The upper face of a drone's battery case hangs the pack on the craft, 3,000 a year; coordinates are mm from the craft's centre on the ground. It closes a PC-ABS tub, 150.2 × 112.2 with 1.2 walls and its rim at z 17.7, under a chassis at z 19.2 whose four hooks, 12 × 6.1 with 1.5 toes below z 17.7 on 1.9 stems, end at x 38.9 (y 39, −40.5, stem at +y) and x −4.1 (y 8, −56.5, stem at −y) once the pack has slid 8 along −x, where a Ø5.2 tooth at (−40, −4.7) drops to z 17.8. An XT60 plug, 15.5 × 8.1, meets the pack's socket at x 9, y 58.4, z 12.35; it hangs in a cradle of the chassis, x −7.6 to 8.5 and y 48.6 to 68.2, that reaches down to z 6.2, and its two Ø4.5 wires rise at x −18.5. A charging socket 5.75 × 14.9 stands at (−36.5, 17) on a board with its top at z 8.3, and no key may reach the cells. Two Ø2.4 pegs of the tub, at (−36.5, 38) and (34, 56), stand up through the board to z 9.5, and a sill of the tub, 1 × 15.9 at x 9, y 58.4, shuts the way under the board up to z 6.7.

The lid carries the whole pack and must still keep the cells closed off. It is a 1.3 mm plate in flame-retardant PC-ABS V0, injection moulded, the same family as the tub so that ultrasound can weld them. Lugs with 0.25 mm of play centre it.

Each hook enters a slot 15 × 6.4 mm and slides into a neck 2.2 mm wide, where the toe grips under the plate. A 1.2 mm wall surrounds every slot down to z 15.9, so that a small film cap can shut it off from the cells. A Ø5.5 pocket takes the latching tooth.

The XT60 plug slides along a sunk recess, with a window in its end wall for the pack's socket; the mould's core forms the window, with faces leaning 3°. The charging socket has its own walled window. One end of that wall runs down to 0.15 mm above the board and holds it when the plug is drawn. A shallow panel, 0.25 mm deep, takes the label.

The model, in build123d:

```python
"""Battery lid."""

import math
from functools import cache
from build123d import *

QUARTER = [(50.2, 0), (51.2, 11), (53.8, 21.5), (56.7, 31.5), (58, 41), (56.7, 50.5), (52, 59.5), (43.5, 66.8), (31, 72.5), (16, 75.9), (0, 77)]  # waisted outline
DRAFT = 1.5
SHUT_DRAFT = 3
RIB_R = 0.5
RIB = 1.1
BOARD_T = 1.6
CRADLE_FLOAT = 0.4
LID_TOP_Z, LID_T, LID_INSET, LID_BEVEL, TUB_WALL = 19, 1.3, 3.2, 0.25, 1.2  # z of the lid's top, its thickness, inset of its top edge, height of its bevel; the tub's wall
LID_Z = LID_TOP_Z - LID_T
BELLY = [(1.9, LID_Z), (2.4, 6), (5, 0.3), (16, 0)]  # inset and z of the control points of the belly's curve
LID_PLAY = 0.25
SLOTS = [(18, 39, 1), (-25, 8, -1), (18, -40.5, 1), (-25, -56.5, -1)]  # x of the wide end, y, side of the narrow part
SLOT_L = 15
SLOT_W = 6.4
SLOT_NECK_L = 6
SLOT_NECK_W = 2.2
HOOK_T = 1.5
NECK_LEAD_IN = 0.6
POCKET_Z, SKIRT, SLOT_CAP = LID_Z - HOOK_T - 0.3, 1.2, (23.8, 9.2, 0.5)  # each slot is a closed pocket
DIMPLES, DIMPLE_D, DIMPLE_DEEP = [(-47.5, 41.5), (-47.5, -41.5)], 5.5, 0.4
LATCH = (-40, -4.7)
LABEL_AT, LABEL = (4.3, -26.5), (24.5, 56)
XT60_Y = 58.4
XT60_W = 15.5
XT60_H = 8.1
RECESS_END_X = 9  # the socket's shoulder is flush with it, so that a plug goes right home
CELL_Z = 7.5
PACK_BOARD_Z = CELL_Z - BOARD_T / 2
PACK_TOP_Z = PACK_BOARD_Z + BOARD_T
KEEPER_Z, KEEPER_T = PACK_TOP_Z + 0.15, 1.4
XT60_Z = PACK_TOP_Z + XT60_H / 2
TAPE = (14, 10, 1)
CRADLE_Z = PACK_TOP_Z - TAPE[2]
RECESS_Z = CRADLE_Z - RIB - CRADLE_FLOAT
BALANCE_AT = (-36.5, 17)
BALANCE_WINDOW = (7.5, 16.5)
BALANCE_H = 7
BALANCE_REST_Y = BALANCE_AT[1] - (BALANCE_WINDOW[1] + KEEPER_T) / 2
PACK_PEGS = [(-36.5, 38), (34, 56)]
PEG_D = 2.4


def tan(degrees):
    return math.tan(math.radians(degrees))


def outline(z, inset=0.0, size=1.0):
    """The waisted outline at height z, moved inward by inset and then scaled."""
    half = [(x, -y) for x, y in QUARTER[:0:-1]] + QUARTER
    ring = [Vector(p) for p in half + [(-x, y) for x, y in half[-2:0:-1]]]
    points = []
    for before, here, after in zip(ring[-1:] + ring, ring, ring[1:] + ring[:1]):
        along = ((here - before).normalized() + (after - here).normalized()).normalized()
        points.append((here + Vector(-along.Y, along.X) * inset) * size + Vector(0, 0, z))
    steps = [0.0]
    for here, after in zip(ring, ring[1:] + ring[:1]):
        steps.append(steps[-1] + (after - here).length)
    return Wire([Edge.make_spline(points, periodic=True, parameters=steps)])


def waisted(levels, ruled=False):
    return Solid.make_loft([outline(*level) for level in levels], ruled)


def on_outline(k, sx, sy):
    """A place on the outline whose x points outward."""
    (x0, y0), (x, y), (x1, y1) = QUARTER[k - 1:k + 2]
    return Location((sx * x, sy * y, 0), (0, 0, math.degrees(math.atan2(sy * (x0 - x1), sx * (y1 - y0)))))


def block(x0, x1, y0, y1, z0, z1, draft=DRAFT):
    """A block with these sizes at z0, which narrows toward z1."""
    lean = abs(z1 - z0) * tan(draft)
    (x0, x1), (y0, y1) = sorted((x0, x1)), sorted((y0, y1))
    with BuildPart() as solid:
        for z, less in ((z0, 0), (z1, lean)):
            with BuildSketch(Plane.XY.offset(z)), Locations(((x0 + x1) / 2, (y0 + y1) / 2)):
                Rectangle(x1 - x0 - 2 * less, y1 - y0 - 2 * less)
        loft(ruled=True)
    return solid.part


def post(x, y, d, z0, z1, draft=1.0):
    """A round post of diameter d at z0, which narrows toward z1."""
    at = Plane((x, y, z0), x_dir=(1, 0, 0), z_dir=(0, 0, z1 - z0))
    height = abs(z1 - z0)
    return Solid.make_cone(d / 2, d / 2 - height * tan(draft), height, at) if draft else Solid.make_cylinder(d / 2, height, at)


def level(edges, z):
    """The edges that lie flat at this height."""
    return edges.filter_by(lambda edge: all(abs((edge @ f).Z - z) < 0.01 for f in (0, 0.4, 1)))


def plug_recess(wall=0.0):
    """The way along which the craft's plug slides into the pack, or the wall round it."""
    with BuildPart() as solid:
        for z, lean, tip in ((RECESS_Z - wall, 0, -32), (LID_TOP_Z, 0.4, -46)):
            more = lean + wall
            near, far, end = XT60_Y - XT60_W / 2 - 2 - more, XT60_Y + XT60_W / 2 + 3 + more, RECESS_END_X + more * 0.7 + wall * 0.2
            with BuildSketch(Plane.XY.offset(z)):
                with BuildLine():
                    Polyline((tip - wall * 1.6, near + 2 + wall * 1.5), (tip - wall * 1.6, near), (end, near), (end, far))
                    Spline((end, far), (-13, far - 0.4), (tip * 0.55 - 9, far - 5.5 + (tip + 32) * 0.02), (tip - wall * 1.6, near + 2 + wall * 1.5))
                make_face()
        loft(ruled=True)
        if not wall:
            fillet(level(solid.edges(), RECESS_Z), RIB_R)
    return solid.part


def skirt(x, y, w, l, z):
    """A wall under the lid, round an opening of w x l."""
    with BuildPart() as wall:
        add(block(x - w / 2 - SKIRT, x + w / 2 + SKIRT, y - l / 2 - SKIRT, y + l / 2 + SKIRT, LID_Z, z, 1))
        add(block(x - w / 2, x + w / 2, y - l / 2, y + l / 2, LID_Z, z, -1), mode=Mode.SUBTRACT)
    return wall.part


def balance_skirt():
    """The wall round the balance socket's window. One end runs on down to the board, and keeps it down when the plug is drawn."""
    x, half = BALANCE_AT[0], BALANCE_WINDOW[0] / 2 + SKIRT
    with BuildPart() as wall:
        add(skirt(*BALANCE_AT, *BALANCE_WINDOW, PACK_TOP_Z + BALANCE_H + 0.2))
        add(block(x - half, x + half, BALANCE_REST_Y - KEEPER_T / 2, BALANCE_REST_Y + KEEPER_T / 2, LID_Z, KEEPER_Z, 1))
    return wall.part


POCKETS = [(x + (SLOT_L + SLOT_NECK_L) / 2, y) for x, y, _ in SLOTS]


@cache
def lid_skin():
    edge = BELLY[0][0]
    lug = block(-edge - TUB_WALL - LID_PLAY - 1.5, -edge - TUB_WALL - LID_PLAY, -3, 3, LID_Z, LID_Z - 1.6, 6)
    with BuildPart() as skin:
        add(waisted([(LID_Z, edge), (LID_TOP_Z - LID_BEVEL, edge + 0.02), (LID_TOP_Z, LID_INSET)], ruled=True))
        add(plug_recess(RIB).intersect(belly(TUB_WALL + 0.4)))  # clear of the tub, so that only the rim meets the lid
        add([post(x, y, 5.2, LID_Z, KEEPER_Z) for x, y in PACK_PEGS])  # posts that keep the board down, and stay clear of it under the welding horn
        add(post(*LATCH, DIMPLE_D + 2.4, LID_Z, LID_Z - RIB))
        add([skirt(x, y, SLOT_CAP[0] - 2 * SKIRT, SLOT_CAP[1] - 2 * SKIRT, POCKET_Z) for x, y in POCKETS] + [balance_skirt()])
        underside = skin.faces().filter_by(Plane.XY).sort_by(SortBy.AREA)[-2:].sort_by(Axis.Z)[0]
        fillet([edge for root in underside.inner_wires() for edge in root.edges()], RIB_R)
        add([on_outline(k, sx, sy) * lug for k, sy in ((1, 1), (2, -1), (4, 1), (6, -1), (9, -1)) for sx in (1, -1)] + [on_outline(8, 1, 1) * lug])  # they centre it in the tub
        add(plug_recess(), mode=Mode.SUBTRACT)
        with BuildSketch(Plane.XY.offset(LID_TOP_Z)):
            half, neck, end = SLOT_W / 2, SLOT_W / 2 - SLOT_NECK_W, SLOT_L + SLOT_NECK_L
            stepped = [(0, -half), (SLOT_L, -half), (SLOT_L, neck - NECK_LEAD_IN), (SLOT_L + NECK_LEAD_IN, neck), (end, neck), (end, half), (0, half)]
            for x, y, side in SLOTS:
                Polygon(*[(x + u, y + side * v) for u, v in stepped[::side]], align=None)
            with Locations(BALANCE_AT):
                RectangleRounded(*BALANCE_WINDOW, 0.8)
        extrude(amount=-LID_T, mode=Mode.SUBTRACT)
        with BuildSketch(Plane.XY.offset(LID_TOP_Z)), Locations(LABEL_AT):
            RectangleRounded(*LABEL, 1)
        extrude(amount=-0.25, mode=Mode.SUBTRACT)
        for x, y in DIMPLES:
            add(post(x, y, DIMPLE_D, LID_TOP_Z, LID_TOP_Z - DIMPLE_DEEP, 60), mode=Mode.SUBTRACT)
        add(post(*LATCH, DIMPLE_D, LID_TOP_Z, LID_Z), mode=Mode.SUBTRACT)
    return skin.part


SOCKET_WINDOW_X, SOCKET_WINDOW_HALF = RECESS_END_X - 0.9, XT60_W / 2 + 0.9


@cache
def lid_room():
    """The window in which the pack's socket stands, and the posts' hollows."""
    with BuildPart() as room:
        add(block(SOCKET_WINDOW_X, RECESS_END_X + 3, XT60_Y - SOCKET_WINDOW_HALF, XT60_Y + SOCKET_WINDOW_HALF, RECESS_Z - RIB - 0.5, XT60_Z + XT60_H / 2 + 0.25, SHUT_DRAFT))
        for x, y in PACK_PEGS:
            add(post(x, y, PEG_D + 0.2, PACK_TOP_Z, LID_Z - 1))
    return room.part


def belly(wall=0.0):
    curve, levels = Edge.make_bezier(*BELLY), []
    for k in range(15):
        point = curve.position_at(k / 14) + curve.tangent_at(k / 14).rotate(Axis.Z, 90) * wall
        levels.append((point.Y if k else LID_Z, point.X))
    return waisted(levels)


with BuildPart() as lid:
    add(lid_skin())
    add(lid_room(), mode=Mode.SUBTRACT)

result = lid.part
```
